- Fixed support for the motor and three guide cranks of an orbital tube shaker. One each, 1,500 a year.
- Datum: the motor's axis and this part's top face.
- Motor: hangs below, its face 10 mm under the datum. Pilot 25 mm across, 2 mm high; four M4 threads on a 27.5 mm square.
- Crank bearings: in rubber cups 27 mm across and 8 mm high, flush with the top, at 60 mm radius and 0, 120 and 240°. Each presses down with 10 to 80 N, 25 times a second. A screw under each bearing must be reachable from below.
- Springs: three, 10 mm across, pass upright at 60 mm radius and 90, 210 and 330°. They sway up to 1.5 mm and are hooked on from the side.
- A counterweight of 50.5 mm radius turns 2 mm above the top.
- Supports: four 16 mm posts at x ±50, y ±56 mm.

What matters here is the position of three crank seats about the motor's axis. The outline is laser-cut from 10 mm S235; the pilot bore and all three seats are then machined in one set-up. The plate stands still, so the weight of steel helps to steady the instrument. It is zinc-plated.

- **Thickness:** the 27 mm seats are 8 mm deep, which leaves a 2 mm ledge under each cup. At 80 N its shear is 80/(π × 27 × 2) = 0.5 MPa. An 18 mm hole through the ledge gives access to the crank's screw.
- **Lug:** the seat at 0° overhangs the 130 × 142 mm plate, so a lug carries 5.5 mm of metal round it.
- **Notches:** 16 mm wide and open to the edge, so the springs go in sideways and keep 1.5 mm of clearance.
- **Motor screws:** their 4 mm heads sit in recesses 4.5 mm deep, clear of the counterweight.
- **Posts:** four M5 threads take screws from below.

The model, in build123d:

```python
"""Drive frame."""

from functools import cache
from math import cos, radians, sin
from build123d import *

BEARING_W = 7
RELIEF_D = 18
CIRCLE_R = 60
IDLERS, SPRINGS = ([(CIRCLE_R * cos(radians(a)), CIRCLE_R * sin(radians(a))) for a in range(first, 360, 120)] for first in (0, 90))
CUP_SEAT = 27
CUP_FLOOR = 1
SPRING_NOTCH = 16
FRAME = (130, 142)
FRAME_R = 15
FRAME_T = 10
LEGS = [(x, y) for x in (-50, 50) for y in (-56, 56)]
PILOT_D = 25
MOTOR_SINK = 4.5
MOTOR_SCREWS = [(x, y) for x in (-13.75, 13.75) for y in (-13.75, 13.75)]
UP = (Align.CENTER, Align.CENTER, Align.MIN)
CENTRE = [(0, 0)]


def rod(d, z0, z1, at=CENTRE):
    """Cylinders between two heights."""
    with BuildPart(mode=Mode.PRIVATE) as rods:
        with Locations(*[(x, y, min(z0, z1)) for x, y in at]):
            Cylinder(d / 2, abs(z1 - z0), align=UP)
    return rods.part


@cache
def frame_outline():
    with BuildSketch(mode=Mode.PRIVATE) as outline:
        RectangleRounded(*FRAME, FRAME_R)
        with Locations(IDLERS[0]):
            Circle(CUP_SEAT / 2 + 5.5)
        with PolarLocations(CIRCLE_R + SPRING_NOTCH, 3, 90):  # the springs are hooked on through these notches
            SlotOverall(3 * SPRING_NOTCH, SPRING_NOTCH, mode=Mode.SUBTRACT)
        with Locations(*IDLERS):
            Circle(RELIEF_D / 2, mode=Mode.SUBTRACT)
    return outline.sketch


with BuildPart() as frame:
    extrude(frame_outline(), amount=-FRAME_T)
    add([rod(CUP_SEAT, -BEARING_W - CUP_FLOOR, 0, IDLERS), rod(PILOT_D, -FRAME_T, 0), rod(5, -FRAME_T, 0, LEGS)], mode=Mode.SUBTRACT)
    add([rod(4.5, -FRAME_T, 0, MOTOR_SCREWS), rod(8, -MOTOR_SINK, 0, MOTOR_SCREWS)], mode=Mode.SUBTRACT)

result = frame.part
```
